A roller lifts the upper run of a robot's right track belt. Its short post needs a seat above a frame beam.

Datum: the beam's outer face (x outward), the beam's axis (z up) and the line of the fixing bolts (y forward), in mm.

- Beam: 25 wide and 40 high, with two M6 bolts through it at y 0, z ±9.
- Post: stands at z 81, from x −28 to −13 and y −9 to 31. It has M6 threads in its foot at x −20.5, y −3 and 8.
- The belt pulls the roller down with up to 320 N and forward with 85 N, at x 50.5, y 19, z 117.
- The roller's rim reaches down to z 84, from x 4 outward.
- Above the beam, a frame plate begins at y 16.
- One a year, in dusty surroundings.

The bolts come from the side and the post stands on top, further in, so the block is an upside-down L: a foot against the beam's outer face and an arm reaching back over the beam.

The belt pulls 45.5 mm outside the foot's middle, which bends the foot with 320 × 0.0455 = 14.6 N·m. The foot is 10 mm thick and 30 mm wide. At the upper bolt hole, (30 − 6.6) × 10² / 6 = 390 mm³ is left, so the stress is 37 MPa. The forward pull and the load's 19 mm forward offset add about 11 MPa, still easy for 6061-T6. The inside corner has a 9 mm radius, where foot and arm meet.

The 30 mm width ends 1 mm short of the frame plate, and the top passes the roller's rim by 3 mm. The arm is 32 mm deep, and two 6.6 mm holes take the post's screws up through it.

For a single piece, milling the L from plate and drilling it from two sides is the short way.

The model, in build123d:

```python
"""Return block. The beam's outer face is at x = 207 and its axis at z = 261; the fixing bolts are at y = 0."""

from build123d import *

LEFT, RIGHT = -1, 1
SIDES = (LEFT, RIGHT)
CLEAR = {2: 2.4, 3: 3.4, 4: 4.5, 5: 5.5, 6: 6.6, 8: 9.0}  # ISO 273 medium
TRACK_X = 257.5
CHANNEL_W = 101
CHANNEL_IN = TRACK_X - CHANNEL_W / 2
RETURN_W = 30
RETURN_BLOCK_X, RETURN_BLOCK_Y, RETURN_BLOCK_Z = 173, 144, (310, 342)
RETURN_POST_X = 179
RETURN_POST_T = 15
RETURN_FOOT_T = 10
RETURN_POST_BOLT_Y = (141, 152)
BEAM_H = 40
BEAM_Z = 261
MID_POST_TOP = BEAM_Z - BEAM_H / 2
RETURN_BOLTS = [(RETURN_BLOCK_Y, BEAM_Z + way * 9) for way in SIDES]


def facing(origin, direction):
    return Plane(origin, z_dir=direction)


RETURN_POST_HOLES = [(RETURN_POST_X + RETURN_POST_T / 2, y) for y in RETURN_POST_BOLT_Y]


def return_outline():
    """(x, z): a block across the right beam, on a foot beside it."""
    (bottom, top), outer = RETURN_BLOCK_Z, CHANNEL_IN + RETURN_FOOT_T
    with BuildSketch() as sketch:
        Polygon((CHANNEL_IN, MID_POST_TOP), (outer, MID_POST_TOP), (outer, top), (RETURN_BLOCK_X, top), (RETURN_BLOCK_X, bottom), (CHANNEL_IN, bottom), align=None)
        fillet(sketch.vertices().sort_by_distance((CHANNEL_IN, bottom))[0], 9)
    return Plane.XZ * sketch.sketch


with BuildPart() as piece:
    extrude(return_outline(), RETURN_W / 2, both=True)
    with Locations(*[facing((CHANNEL_IN, 0, z), (-1, 0, 0)) for _, z in RETURN_BOLTS]):
        Hole(CLEAR[6] / 2)
    with Locations(*[(x, y - RETURN_BLOCK_Y, RETURN_BLOCK_Z[1]) for x, y in RETURN_POST_HOLES]):
        Hole(CLEAR[6] / 2)

result = piece.part
```
